This is a cross member in the welded chassis of a mobile warehouse robot. Two of them stand 133 mm apart and hold the lift drive between them. Datum: middle of the lower edge.

- It joins two lengthwise beams, whose inner faces are at x = ±283 mm, and stands on the floor plate.
- Upright plates of the lift drive butt against one face at x = ±250 to ±262 and at x = 55 to 65.
- The drive's peak torque puts 1.1 kN vertically on it at x = 60.
- A flat bundle of seven cables, about 55 mm wide, crosses one of the two at x = -160, 18 mm up. The opening gets a bought edge strip for a 10 mm wall and a slot of 84 x 20.
- The lift motor passes 150 mm above the floor plate.
- Dry indoor use; 600 a year.

The rib has to tie two beams, back up the drive's plates and let cables through. A flat plate does all three, so it is laser-cut from 10 mm S235, welded in, and powder-coated with the chassis. The 10 mm also suits the edge strip.

It is 566 long, to fill the space between the beams, and 115 high, which leaves 35 under the motor. The cable slot, 84 x 20, sits 18 up and leaves 8 mm of steel below it for the weld to the floor plate. The same slot is cut at x = +160, so the rib can't be fitted the wrong way round.

Above each slot is an opening of 120 x 50, which takes out 0.43 kg. The weakest section runs through both openings. The moment there is 0.67 kN x 123 mm = 82 N m, on a section modulus of about 12,400 mm³: some 7 MPa in bending. The 0.67 kN of shear also bends the strips above and below the 120 mm opening. If the top strip, 20 high, takes it all, that is 0.67 kN x 60 mm = 40 N m on 667 mm³, or 60 MPa. Together they make some 67 MPa, against a yield strength of 235 MPa.

The model, in build123d:

```python
"""High rib."""

from build123d import *

SIDES = (1, -1)
FLOOR_TOP = 35
PLATE = 10
BEAM_X = 283
BEAM_Z = 100
HIGH_RIB_Z = 150
DUCT_X = 160
DUCT_Z = 53
DUCT_SLOT = (84, 20)


def slots(length, width, spots, turn=0):
    with Locations(*spots):
        SlotOverall(length, width, turn, mode=Mode.SUBTRACT)


def patch(u, v, radius=0, mode=Mode.ADD):
    with Locations((sum(u) / 2, sum(v) / 2)):
        size = abs(u[1] - u[0]), abs(v[1] - v[0])
        RectangleRounded(*size, radius, mode=mode) if radius else Rectangle(*size, mode=mode)


top = HIGH_RIB_Z

with BuildPart() as part:
    with BuildSketch(Plane.XZ):
        patch((-BEAM_X, BEAM_X), (0, top - FLOOR_TOP))
        slots(*DUCT_SLOT, [(s * DUCT_X, DUCT_Z - FLOOR_TOP) for s in SIDES])
        if top > BEAM_Z:
            slots(120, 50, [(s * DUCT_X, 70) for s in SIDES])
    extrude(amount=-PLATE)

result = part.part
```
